A prosthetic hand has a hard plastic palm, and held objects slip on it. It needs a grippy surface that also wraps the little-finger edge of the hand.

Measure x from the wrist towards the fingers, y towards the thumb from the hand's middle, z towards its back.

- The palm shell is curved, about 81 mm wide. Its face may be recessed by up to 0.5 mm.
- The shells' seam runs along the edge at z = 1 mm and must stay free.
- Three screws stay reachable from the palm: x 12, y -19.5; and x 79, y ±20.8. Their holes are 4.2 mm wide.
- The thumb and its boot need the area where x is below 51 and y above 2.5, less its corner, which is rounded to a radius of about 17 mm.
- Up to 75 N of grip, with sweat, dirt and daily wiping.
- It can be renewed by a clinic. 150 a year.

Grip and wear both ask for rubber, and chloroprene stands sweat and weather. The pad is compression-moulded in a simple tool and bonded on.

It is 1.5 mm thick: 0.5 mm sits in the palm's recess, which protects the edge from peeling, and 1 mm stands proud, so that an object touches rubber first. Ten cross grooves, 5 mm apart, 1.2 mm wide and 0.5 mm deep, give edges that grip and still leave 1 mm of rubber beneath.

The outline runs from x = 19.5 to 75, between the screws. Near the fingers it spans almost the whole palm, to y = 31. Towards the wrist it steps back to y = -5 to leave the thumb free, with large radii in the steps. On the hand's edge it stops 0.2 mm short of the seam, with its corners cut at 45° and one groove along it.

CAD program (build123d, mm):

```python
"""Palm pad."""

import math
from bisect import bisect
from functools import cache
from itertools import accumulate
from build123d import *

WRIST_GAP = 0.2
HAND = ((WRIST_GAP, -25.5, 25.5, -25.5, 25.5, 2, 2, 0, 0), (4.5, -31, 30.3, -26, 26, 2.1, 2.1, -1, 0), (12, -36.5, 35.5, -26, 26.5, 2.2, 2.4, -2, 0),
        (22, -39, 38, -25, 26.5, 2.5, 2.7, -2, 0), (45, -40, 40.3, -21, 25, 3.2, 3.2, -2, 0), (73, -40.8, 40.2, -16, 22, 4.5, 4, -2, 0),
        (80, -41, 40.1, -15, 20.8, 5.5, 4, -2, 0), (89, -41.3, 40, -14, 19.3, 7.5, 4, -2, 3), (101, -41.6, 40, -13, 17.2, 10, 4, -2, 5.4))
SPLIT_Z = 1
VALLEY_W = 4.4
PAD_X, PAD_RIBS = (19.5, 75), range(26, 72, 5)  # the pad's ends; the middles of its cross grooves, along x
PAD_CORNER, PAD_LINE = 4.5, (-4.6, -3.6)  # on the hand's edge the pad has cut corners and a groove: z from, to
PAD_BED = 0.5
MIDDLE_Y = 10
FINGER_PITCH = 21.4
SIDE = Rot(90, 0, 0)


def section(x, y0, y1, z0, z1, above, below, mid, valley=0, count=12):
    """The outline across x: two half superellipses, the upper with the valleys between the knuckles."""
    y, half, edges = (y0 + y1) / 2, (y1 - y0) / 2, []
    for high, power in ((z1 - mid, above), (z0 - mid, below)):
        turns = [k * math.pi / 400 for k in range(401)]
        rise = [abs(math.sin(t)) ** (2 / power) if 0 < k < 400 else 0 for k, t in enumerate(turns)]
        fine = [complex(y + half * math.copysign(abs(math.cos(t)) ** (2 / power), math.cos(t)), mid + high * r) for t, r in zip(turns, rise)]
        run = [0, *accumulate(abs(b - a) for a, b in zip(fine, fine[1:]))]
        spots = [(bisect(run, s := run[-1] * k / count) - 1, s) for k in range(1, count)]
        points = [fine[0], *(fine[i] + (fine[i + 1] - fine[i]) * (s - run[i]) / (run[i + 1] - run[i]) for i, s in spots), fine[-1]]
        dips = [valley * (high > 0) * sum(math.exp(-((p.real - MIDDLE_Y - k * FINGER_PITCH) / VALLEY_W) ** 2) for k in (0.5, -0.5, -1.5)) for p in points]
        dips[0] = dips[-1] = 0
        ways = [Vector(0, 0, math.copysign(run[-1] / count, way * high)) for way in (1, -1)]
        edges.append(Edge.make_spline([Vector(x, p.real, p.imag - d) for p, d in zip(points, dips)], ways, parameters=list(range(count + 1)), scale=False))
    return Wire(edges)


def even(rows, count):
    """Rows at even steps, on curves that pass through the given ones and never overshoot them."""
    steps = [math.hypot(b[0] - a[0], max(abs(v - u) for u, v in zip(a[1:5], b[1:5]))) for a, b in zip(rows, rows[1:])]
    rates = [[(v - u) / h for u, v in zip(a, b)] for a, b, h in zip(rows, rows[1:], steps)]
    slopes = [rates[0], *([2 * p * q / (p + q) if p * q > 0 else 0 for p, q in zip(a, b)] for a, b in zip(rates, rates[1:])), rates[-1]]
    out = []
    for i in range(count):
        s, k = i * sum(steps) / (count - 1), 0
        while k < len(steps) - 1 and s > steps[k]:
            s, k = s - steps[k], k + 1
        t, h = s / steps[k], steps[k]
        out.append([(1 + 2 * t) * (1 - t) ** 2 * a + t * (1 - t) ** 2 * h * p + t * t * (3 - 2 * t) * b + t * t * (t - 1) * h * q
                    for a, b, p, q in zip(rows[k], rows[k + 1], slopes[k], slopes[k + 1])])
    return out


DOME = [(math.cos(math.radians(a)), math.sin(math.radians(a))) for a in range(12, 85, 12)]  # share of the width, share of the depth


@cache
def skin(rows, wall=0, top=None, dome=0, past=0, steps=20, count=12):
    """A smooth solid along x, wall inside the rows (top: on their upper side); dome rounds its far end, past lengthens both ends."""
    inset = []
    for k, r in enumerate(rows):
        a, b = rows[max(k - 1, 0)], rows[min(k + 1, len(rows) - 1)]
        walls = zip(range(1, 5), (wall, -wall, wall, -(top or wall)))
        inset.append([r[0], *(r[i] + w * math.hypot(1, (b[i] - a[i]) / (b[0] - a[0])) for i, w in walls), *r[5:]])
    inset[0][0] -= past
    if dome:
        x, y0, y1, z0, z1, above, below, mid = inset[-1]
        inset += [[x + (dome - wall) * d, y0 * f, y1 * f, mid + (z0 - mid) * f, mid + (z1 - mid) * f, above, below, mid] for f, d in DOME]
    else:
        inset[-1][0] += past
    return Solid.make_loft([section(*r, count=count) for r in even(inset, steps)])


def hand_skin(wall=0, top=None):
    return skin(HAND, wall, top, past=0.1 * wall, steps=22, count=32)


def brick(xs, ys, zs):
    return Solid.make_box(xs[1] - xs[0], ys[1] - ys[0], zs[1] - zs[0], Plane((xs[0], ys[0], zs[0])))


def prism(sketch, z0, z1):
    return Pos(0, 0, z0) * Solid.extrude(sketch.face(), (0, 0, z1 - z0))


def polygon(*corners):
    """A sketch through corners (x, y) or (x, y, radius)."""
    with BuildSketch() as sketch:
        with BuildLine():
            Polyline(*[c[:2] for c in corners], close=True)
        make_face()
        for x, y, r in (c for c in corners if len(c) > 2):
            fillet(sketch.vertices().sort_by_distance((x, y, 0))[0], r)
    return sketch.sketch


ALL = (-70, 70)


def pad_zone(more=0):
    x0, x1, top = PAD_X[0] - more, PAD_X[1] + more, SPLIT_Z - 0.2 + 2 * more
    plan = polygon((x0, -50), (x1, -50), (x1, 31 + more, 5), (52 - more, 31 + more, 5), (52 - more, 6 + more, 10), (36 - more, -5 + more, 10), (x0, -5 + more, 5))
    edge = polygon((x0 + PAD_CORNER, top), (x0 + PAD_CORNER - 40, top - 40), (x1 - PAD_CORNER + 40, top - 40), (x1 - PAD_CORNER, top))
    return prism(plan, *ALL) & (SIDE * prism(edge, *ALL))


def palm_pad_body():
    with BuildPart() as body:
        add(hand_skin(-1))
        add(pad_zone(), mode=Mode.INTERSECT)
        with BuildPart(mode=Mode.SUBTRACT):
            add([brick((x - 0.6, x + 0.6), (-32, 40), (-40, -5)) for x in PAD_RIBS])
            add(brick((0, 100), (-50, -32), PAD_LINE))
            add(hand_skin(-0.5), mode=Mode.SUBTRACT)
    return body.part


with BuildPart() as pad:
    add(palm_pad_body())
    add(hand_skin(PAD_BED), mode=Mode.SUBTRACT)

result = pad.part
```
